Under an instrument's lid hangs an insulating cushion that closes a hot oven. This part is its upper layer, next to the lid. A cloth cover 3 mm thick goes round it, 250 × 284 mm outside with 10 mm corner radii; between cloth and lid 9 mm remain to be filled.

Take the oven's axis as datum, x to the right, y to the rear. The cover reaches from y −138 to 146 and is centred in x. Low nuts and screw heads under the lid may sink into the layer. These pass through or stand in it:

- two bushes of 35 mm, at (−30, −52) and (60, 0)
- two 6 mm spacers, at (32, ±54)
- a 9 mm bush end, at (−76, −52)
- a 2 mm sensor lead, which rises through a closed 6 mm hole in the cover at (−75, 4) and leaves to the rear, close under the lid

The oven's rim, at up to 240 °C, presses the cushion from below by 1.5 mm. Quantity: 500 a year.

The layer must insulate, give a little and survive the oven, so it is glass-fibre needle mat, a felt good for 500 °C. Wool or foam would char.

It is one flat piece, 244 × 278 × 9 mm with 7 mm corners: the cover's size less its cloth all round, so the cushion keeps its shape. A steel-rule die cuts outline and openings in one stroke.

The bush holes are 35.5 mm, which leaves a ring of only 0.25 mm for heat to pass. Spacers and the small bush end get 12 mm holes, which forgive a soft part being laid in by hand.

The sensor lead has an 8 mm slot from y = 0 out through the rear edge. The lead has to be threaded through the cover's hole in any case; the slot then gives it a free way to the rear, where a plain hole would leave it pinched between mat and lid. The mat carries no load beyond the rim's light pressure.

CAD program (CadQuery, mm):

```python
"""Pad filling, drawn about the oven's axis. Heights count from the bench under the instrument: the lid's underside is at z = 366.5."""

import math
import cadquery as cq

SIDES = (-1, 1)
SHEET = 1.5
THIN = 1
PAN_Z = 368
PAN_UNDER = PAN_Z - SHEET
POCKET_R = 60
TRAY_PORT_ANGLE, PROBE_PORT_ANGLE = 240, 0
PAD_Z = 344.5
STRIP_Y = -139
PAD_HALF = 125
PAD_Y = (STRIP_Y + THIN, 146)
PAD_CORNER = 10
CLOTH = 3
PAD_MAT = 10
SEAM_UNDER = PAD_Z + PAD_MAT
BUSH_BODY = 35
OVEN_SENSOR_XY = (-75, 4)
PITCH = 29
TEETH = 10
SPROCKET_R = TEETH * PITCH / (2 * math.pi)


def polar(r, degrees):
    return r * math.cos(math.radians(degrees)), r * math.sin(math.radians(degrees))


ROD_XY = [polar(POCKET_R, a) for a in (TRAY_PORT_ANGLE, PROBE_PORT_ANGLE)]
AXLE = (ROD_XY[0][0] - SPROCKET_R, ROD_XY[0][1])
LID_PLATE_XY = [(32, s * 54) for s in SIDES]
FILLING = PAN_UNDER - SEAM_UNDER - CLOTH

result = (
    cq.Workplane("XY", origin=(0, 0, SEAM_UNDER + CLOTH))
    .center(0, (PAD_Y[0] + PAD_Y[1]) / 2)
    .rect(2 * (PAD_HALF - CLOTH), PAD_Y[1] - PAD_Y[0] - 2 * CLOTH)
    .extrude(FILLING)
    .edges("|Z")
    .fillet(PAD_CORNER - CLOTH)
    .faces(">Z")
    .workplane(origin=(0, 0, PAN_UNDER))
    .pushPoints(ROD_XY)
    .hole(BUSH_BODY + 0.5)
    .pushPoints(LID_PLATE_XY + [AXLE])
    .hole(12)
    # for the oven sensor's lead
    .pushPoints([(OVEN_SENSOR_XY[0], PAD_Y[1])])
    .slot2D(2 * (PAD_Y[1] - OVEN_SENSOR_XY[1] + 4), 8, 90)
    .cutBlind(-FILLING)
)
```
